Please design the lower closure of a small servo, 100,000 a year. Take the lower rim of the metal case as zero and measure downward; x runs from the body's centre toward the lead.

The case is 40.5 x 20.2 mm outside, with a rebate 38.7 x 18.4 mm and 0.8 mm deep in its rim. Four 2 mm screws at x = ±17.8, y = ±7.65 clamp the stack from below. Their heads are 3.5 mm across and 1.2 mm high, must bear at 4.7 mm and may not stand proud.

A 30 x 16 mm board lies inside with its lower face at 2.2 mm. Posts behind it at x = 13.5, y = ±6.6 need it pressed against them. Its tallest parts, around x = 8.5, reach about 4 mm and want 1 mm of air. A soft grommet with a neck of 5.2 x 3.5 mm, 1.8 mm long, leaves at the +x end, centred at 1.6 mm. Keep within 8 mm of depth. Expect dust and knocks.

A tray with bosses, ribs and a notch at this volume is an injection moulding. PA6-GF30 is stiff enough to spread the screws' clamping force.

The tray is 6 mm deep. A lip of 38.5 x 18.2 mm enters the case's rebate with 0.1 mm of play a side, which centres the cover and laps the joint against dust. The corners are solid bosses. Recesses 1.3 mm deep under them sink the 1.2 mm heads and put their seats at 4.7 mm.

The floor is 1.3 mm thick, and 1 mm under the tall parts to give them their air. Two 0.8 mm ribs beside the posts end 0.3 mm short of the board's face. Each carries a pointed pip at y = ±7, 0.7 mm across its foot and 0.6 mm high, which reaches 0.3 mm past the face and crushes to clamp the board as the cover closes. Plain ribs 0.04 mm higher than the face wouldn't do so surely: the 0.8 mm board alone varies by about ±0.08 mm, so a thin one would lie 0.04 mm clear of them. The pips still overlap it by 0.22 mm.

The grommet's notch is 4.9 mm wide and 3.2 mm deep, smaller than the neck, so it pinches. It is open to the rim: the grommet drops in, and the mould needs no slide.

The part in CadQuery (millimetres):

```python
"""Bottom cover. Here z runs up from its underside; the case's lower rim, the brief's zero, is at z = 6."""

import math

import cadquery as cq

LENGTH, WIDTH, CORNER = 40.5, 20.2, 0.6
LOW_SEAM = 6
DRAFT, EDGE_R, ROOT_R = 0.6, 0.2, 0.5
RIM = 0.9
REBATE = 0.8
LIP_PLAY = 0.1
SCREW_X, SCREW_Y = 17.8, 7.65
SCREWS = [(i * SCREW_X, j * SCREW_Y) for i in (-1, 1) for j in (-1, 1)]
SCREW_HOLE = 2.3
BEVEL_H, BEVEL_IN = 2.5, 0.9
RECESS_X, RECESS_Y, RECESS_R, RECESS_H = 15.2, 5.1, 2.2, 1.3
DIMPLE_D, DIMPLE_FLAT, DIMPLE_H, PIT_D = 2.7, 1.9, 0.35, 0.9
FLOOR, TRAY_WALL, BOSS_R = 1.3, 1.75, 2.3
RIB_X, RIB_Y, RIB_T = 12.5, 6, 0.8
RIB_GAP = 0.3  # from the ribs to the board's face
PIP_Y, PIP_D, PIP_H = 7, 0.7, 0.6
SUMP_X, SUMP_L, SUMP_W, SUMP_FLOOR = 8.5, 9.6, 10.6, 1
ROOF = 1.2
BOARD_T = 0.8
BOARD_Z = 4.6
LEAD_Z = 4.4
NOTCH_W = 4.9
NOTCH_H = 2 * (LOW_SEAM - LEAD_Z)


def level(z):
    return cq.Workplane("XY", origin=(0, 0, z))


def rounded_rect(length, width, radius):
    return cq.Sketch().rect(length, width).vertices().fillet(radius)


def lip(height):
    """What enters the rebate of the metal case, notched for the screws."""
    notches = (
        level(LOW_SEAM)
        .rarray(2 * SCREW_X + SCREW_HOLE, 2 * SCREW_Y + SCREW_HOLE, 2, 2)
        .placeSketch(rounded_rect(2 * SCREW_HOLE + 0.2, 2 * SCREW_HOLE + 0.2, SCREW_HOLE / 2))
        .extrude(height)
    )
    return (
        level(LOW_SEAM)
        .rect(LENGTH - 2 * (RIM + LIP_PLAY), WIDTH - 2 * (RIM + LIP_PLAY))
        .extrude(height)
        .cut(notches)
    )


lip_z = LOW_SEAM + REBATE - 0.1

# drafted sides above a bevelled bottom
inset = (LOW_SEAM - BEVEL_H) * math.tan(math.radians(DRAFT))
cover = (
    level(0)
    .placeSketch(
        rounded_rect(LENGTH - 2 * BEVEL_IN, WIDTH - 2 * BEVEL_IN, CORNER),
        rounded_rect(LENGTH - 2 * inset, WIDTH - 2 * inset, CORNER - inset).moved(
            cq.Location((0, 0, BEVEL_H))
        ),
        rounded_rect(LENGTH, WIDTH, CORNER).moved(cq.Location((0, 0, LOW_SEAM))),
    )
    .loft(ruled=True)
    .union(lip(lip_z - LOW_SEAM))
)

# room for the board between the screw bosses
bosses = (
    level(lip_z)
    .pushPoints(SCREWS)
    .placeSketch(rounded_rect(2 * BOSS_R, 2 * BOSS_R, BOSS_R - 0.5))
    .extrude(RECESS_H + ROOF - lip_z, taper=-DRAFT)
)
tray = (
    level(lip_z)
    .rect(LENGTH - 2 * TRAY_WALL, WIDTH - 2 * TRAY_WALL)
    .extrude(RECESS_H + ROOF - lip_z, taper=DRAFT)
    .cut(bosses)
)
cover = cover.cut(tray)

well = (
    level(FLOOR)
    .rect(LENGTH - 2 * TRAY_WALL - 1, 2 * (RECESS_Y - ROOF))
    .extrude(RECESS_H + ROOF - FLOOR)
    .union(
        level(FLOOR)
        .rect(2 * (RECESS_X - ROOF), WIDTH - 2 * TRAY_WALL - 1)
        .extrude(RECESS_H + ROOF - FLOOR)
    )
    .edges("|Z")
    .fillet(1)
)
cover = (
    cover.cut(well)
    .edges(
        cq.selectors.BoxSelector(
            (-LENGTH, -WIDTH, FLOOR - 0.01), (LENGTH, WIDTH, FLOOR + 0.01)
        )
    )
    .fillet(ROOT_R)
)

# the floor is sunk under the board's tallest parts
sump = (
    level(FLOOR)
    .pushPoints([(SUMP_X, 0)])
    .placeSketch(rounded_rect(SUMP_L, SUMP_W, 1))
    .extrude(SUMP_FLOOR - FLOOR, taper=45)
)
cover = cover.cut(sump)

# ribs with pointed pips, which crush as they press the board on the posts behind it
rib_z = BOARD_Z - BOARD_T - RIB_GAP
ribs = (
    level(FLOOR)
    .pushPoints([(RIB_X, k * (RIB_Y + WIDTH / 2 - RIM) / 2) for k in (-1, 1)])
    .rect(RIB_T, WIDTH / 2 - RIM - RIB_Y)
    .extrude(rib_z - FLOOR)
)
cover = cover.union(ribs)
for k in (-1, 1):
    pip = cq.Solid.makeCone(PIP_D / 2, 0, PIP_H, cq.Vector(RIB_X, k * PIP_Y, rib_z))
    cover = cover.union(cq.Workplane(obj=pip))

# recesses for the screw heads
recesses = (
    level(0)
    .rarray(2 * RECESS_X + 10, 2 * RECESS_Y + 10, 2, 2)
    .placeSketch(rounded_rect(10, 10, RECESS_R))
    .extrude(RECESS_H, taper=3)
)
cover = cover.cut(recesses).faces("<Z").edges().fillet(EDGE_R)

cover = (
    cover.cut(level(0).pushPoints(SCREWS).circle(SCREW_HOLE / 2).extrude(lip_z))
    .cut(cq.Workplane(obj=cq.Solid.makeCone(DIMPLE_D / 2, DIMPLE_FLAT / 2, DIMPLE_H)))
    .cut(level(0).circle(PIT_D / 2).extrude(DIMPLE_H + 0.15))
)

# notch for the grommet
notch = (
    cq.Workplane("YZ", origin=(LENGTH / 2, 0, LEAD_Z + NOTCH_H / 2))
    .placeSketch(rounded_rect(NOTCH_W, 2 * NOTCH_H, 1))
    .extrude(-TRAY_WALL - 0.2)
)

result = cover.cut(notch)
```
